Wires run through the middle of a robot's wrist joint, inside a motor shaft that spins at up to 3,700 rpm. This part keeps the two apart. It turns with the joint's output, and so also brings the output's angle to an encoder at the far end.

Measured from the outer face of the output flange: the flange has a 19 mm counterbore, 2 mm deep, then a 16 mm bore up to 8 mm. A ball bearing, 15 mm bore and 4 mm wide, in the spinning shaft steadies the part at 61.5 mm. Beyond the bearing the shaft's bore is 16 mm. The encoder's ring, 14.84 mm bore, slides on at the far end and takes its height from an end face at 106.2 mm. A plastic bush with a 14.1 mm plug, 4 mm long, goes into the mouth, where the wires turn off. The wires need 11 mm clear. 3,000 a year.

Every surface that matters here is round and on one axis, so it is a turned part, in 6061 aluminium, left bare so that the fits stay true.

The bore is 12 mm. Outside, the tube is 15.8 mm from the flange to the bearing, a 1.9 mm wall, and 14.8 mm beyond the bearing, which leaves 0.6 mm to the spinning shaft. The bearing's seat is 0.013 mm under 15 mm, so the tube slides in when the joint is put together.

At the output it is held by a press fit, 0.04 mm over the 16 mm bore. An 18.5 mm collar, 2 mm thick, drops into the counterbore and sets the height, so the end face that seats the encoder's ring lies 106.2 mm up without adjustment.

The mouth is opened to 14 mm for 4.3 mm, to take the bush. Both edges at the far end have 0.2 mm chamfers.

The part in FreeCAD (millimetres):

```python
"""Wrist cable tube. z = 0 is at the side port's axis; the output flange's outer face lies at z = -72.5, and the encoder's end is up."""

import FreeCAD as App
import Part
from FreeCAD import Vector

RUNNING_GAP = 0.5  # between a housing and the link that it turns
EASY = 0.013
LEAD_IN = 0.5
BEARING_WIDE, TUBE_BEARING_WIDE = 7, 4
TUBE_EDGE = 0.2  # chamfers at a cable tube's encoder end
MOUTH_WALL = 1
MOUTH_DEEP = 4
ENCODER_HIGH = 7
RING_LIP = 0.8  # the output's ring seats on the cable tube's end by a lip in its hub


class Wrist:
    """J4, J5 and J6, laid out in the same way."""
    front = 62
    socket = 10
    # strain wave unit, size 17, short series
    gear_length = 48
    hub_screw = (2.5, 16)
    # frameless motor 60 x 10
    stack, winding, rotor_step = 10, 4.5, 1.5
    tube_bearing, tube_bore = (15, 21), 12
    brake_high = 15
    press = 0.04  # the cable tube is this much over its bore


J = Wrist
# heights along the joint's axis, from the output to the cap
J.output_z = -J.front - RUNNING_GAP
J.input_z = J.output_z - 1 + J.gear_length
J.rotor_z = J.input_z + J.rotor_step
J.stack_z = J.rotor_z + 2
J.hub_z = J.input_z + J.hub_screw[1] - 4.5
J.tube_bearing_z = J.hub_z - 3 - TUBE_BEARING_WIDE
J.floor_z = J.stack_z + J.stack + J.winding + 1
J.back_z = J.floor_z + BEARING_WIDE
J.encoder_z = J.back_z + J.brake_high
J.tube_end_z = J.encoder_z + ENCODER_HIGH + 2 - RING_LIP
J.tube, J.tube_tail = J.tube_bearing[0] + 1, J.tube_bearing[0] - 0.2


def broken(corners):
    """Corners (radius, z) of a turned outline; a third number chamfers that corner."""
    spots = [Vector(c[0], 0, c[1]) for c in corners]
    points = []
    for k, corner in enumerate(corners):
        here = spots[k]
        beside = [spots[k - 1], spots[(k + 1) % len(spots)]]
        points += [here + (p - here).normalize() * corner[2] for p in beside] if len(corner) > 2 else [here]
    return points


def half_section(*corners):
    """A face to revolve about Z."""
    points = broken(corners)
    return Part.Face(Part.makePolygon(points + [points[0]]))


def cable_tube_outline(J):
    """Outside, from the collar to the encoder's end."""
    low, seat, journal = J.output_z - J.socket, (J.tube + J.press) / 2, (J.tube_bearing[0] - EASY) / 2
    shoulder, tail = J.tube_bearing_z - 0.3, J.tube_bearing_z + TUBE_BEARING_WIDE + 1
    return [(J.tube / 2 + 1.25, low), (J.tube / 2 + 1.25, low + 2, 0.3), (seat, low + 2), (seat, J.output_z - 1), (J.tube / 2 - 0.1, J.output_z), (J.tube / 2 - 0.1, shoulder),
            (journal, shoulder), (journal, tail), (J.tube_tail / 2, tail + 1), (J.tube_tail / 2, J.tube_end_z, TUBE_EDGE)]


def mouth_seat(J):
    """Inside, from the collar's end."""
    low, seat = J.output_z - J.socket, J.tube_bore / 2 + MOUTH_WALL
    return [(seat, low, LEAD_IN), (seat, low + MOUTH_DEEP + 0.3), (J.tube_bore / 2, low + MOUTH_DEEP + 0.3, 0.3)]


section = half_section(*cable_tube_outline(J), (J.tube_bore / 2, J.tube_end_z, TUBE_EDGE), *mouth_seat(J)[::-1])

result = section.revolve(Vector(0, 0, 0), Vector(0, 0, 1), 360)
Part.show(result)
```
